In each track drive of a window cleaning robot, one piece takes the drive from a worm and passes it to three planet gears. The brass worm is one-start, right-handed, module 0.6, 7 mm pitch diameter, lead angle 4.9°, at 12.6 mm centre distance; this wheel must have 30 teeth. Along the axis from the worm's centre plane, a housing wall with a 9.3 mm hole stands at 14.5 to 16.3 mm and the planets (acetal, 15 teeth, module 0.6, on radius 8.1) at 16.5 to 24.1 mm. A thrust face lies at −3.2 mm and the planet carrier at 24.5 mm. It turns on a fixed 3 mm steel pin at 243 rpm, with 0.14 N m running and 0.27 N m at peak, greased for life. Two a robot make 60,000 a year.

Planets on radius 8.1 mm leave room for a sun of 12 teeth. Its tip circle is 8.4 mm, so the sun passes through the 9.3 mm hole, and wheel and sun can be one piece with no joint to slip.

Acetal runs well on brass and steel with grease. On the planets it runs against itself, which wears faster than on metal, so that mesh depends on its grease. At peak each planet takes 0.27 / 0.0036 / 3 = 25 N. On 7.6 mm of face that bends the sun's teeth with 25 / (7.6 × 0.6 × 0.245) = 22 MPa, which acetal carries.

The piece is moulded with finished sun teeth but a plain rim. The bore is then reamed to 3.1 mm and the 30 teeth are hobbed on it at 4.9°. Moulded helical teeth would have to be unscrewed from the tool, and would not run as true to the bore.

The wheel is 6 mm wide. Ring grooves 1.6 mm deep in both faces thin its web, so it shrinks evenly.

The model, in CadQuery:

```python
"""Worm wheel with its sun gear.

Z points along the axis toward the planets. z = 0 is the housing wall's face on the wheel's side, 14.5 mm from the worm's centre plane.
"""

import math
import cadquery as cq

CASE_T = 1.8
MODULE, PRESSURE_ANGLE, BACKLASH = 0.6, 20, 0.12
SUN_TEETH = 12
WORM_WHEEL_TEETH = 30
GEAR_W = 8
WORM_PITCH_D = 7
WORM_Z = -14.5
WORM_WHEEL_W = 6
LEAD_ANGLE = math.degrees(math.asin(MODULE / WORM_PITCH_D))
WORM_WHEEL_R = MODULE * WORM_WHEEL_TEETH / 2 / math.cos(math.radians(LEAD_ANGLE))
WORM_WHEEL_LEAD = math.tau * WORM_WHEEL_R / math.tan(math.radians(LEAD_ANGLE))
WORM_WHEEL_BORE = 3.1


def level(z):
    return cq.Workplane("XY", origin=(0, 0, z))


def polar(r, degrees):
    return r * math.cos(math.radians(degrees)), r * math.sin(math.radians(degrees))


def revolved(*points):
    """A half section (radius, z), revolved about Z."""
    return cq.Workplane("XZ").polyline(points).close().revolve(360, (0, 0, 0), (0, 1, 0))


def gear(plane, teeth, addendum, dedendum, backlash, pitch_r=None):
    """An involute outline with a tooth on +Y; addendum and dedendum in modules."""
    pitch_r = pitch_r or MODULE * teeth / 2
    alpha = math.radians(PRESSURE_ANGLE)
    base, tip, root = pitch_r * math.cos(alpha), pitch_r + addendum * MODULE, pitch_r - dedendum * MODULE

    def half(r):
        roll = math.acos(min(base / r, 1))
        return math.degrees(math.pi / teeth / 2 - backlash / 4 / pitch_r + math.tan(alpha) - alpha - math.tan(roll) + roll)

    outline = plane.moveTo(*polar(root, 90 - half(base)))
    for k in range(teeth):
        a = 90 + 360 * k / teeth
        outline = (
            outline.lineTo(*polar(base, a - half(base)))
            .threePointArc(polar(pitch_r, a - half(pitch_r)), polar(tip, a - half(tip)))
            .lineTo(*polar(tip, a + half(tip)))
            .threePointArc(polar(pitch_r, a + half(pitch_r)), polar(base, a + half(base)))
            .lineTo(*polar(root, a + half(base)))
        )
        if k < teeth - 1:
            outline = outline.lineTo(*polar(root, a + 360 / teeth - half(base)))
    return outline.close()


WORM_WHEEL_Z = (WORM_Z - WORM_WHEEL_W / 2, WORM_Z + WORM_WHEEL_W / 2)

(low, high), twist, shoulder = WORM_WHEEL_Z, 360 * WORM_WHEEL_W / WORM_WHEEL_LEAD, CASE_T - 0.3

wheel = gear(
    level(low).transformed(rotate=(0, 0, -twist / 2)), WORM_WHEEL_TEETH, 1, 1.25, BACKLASH, WORM_WHEEL_R
).twistExtrude(WORM_WHEEL_W, twist)
for face, floor in ((low, low + 1.6), (high, high - 1.6)):
    wheel = wheel.cut(revolved((4.3, face), (6.5, face), (6.4, floor), (4.4, floor)))
wheel = wheel.union(revolved((0, high - 1.6), (4.55, high - 1.6), (4.38, shoulder), (0, shoulder)))

sun = gear(level(shoulder), SUN_TEETH, 1, 1.25, BACKLASH).extrude(CASE_T + GEAR_W - shoulder)
bore = level(low).circle(WORM_WHEEL_BORE / 2).extrude(CASE_T + GEAR_W - low)

result = wheel.union(sun).cut(bore)
```
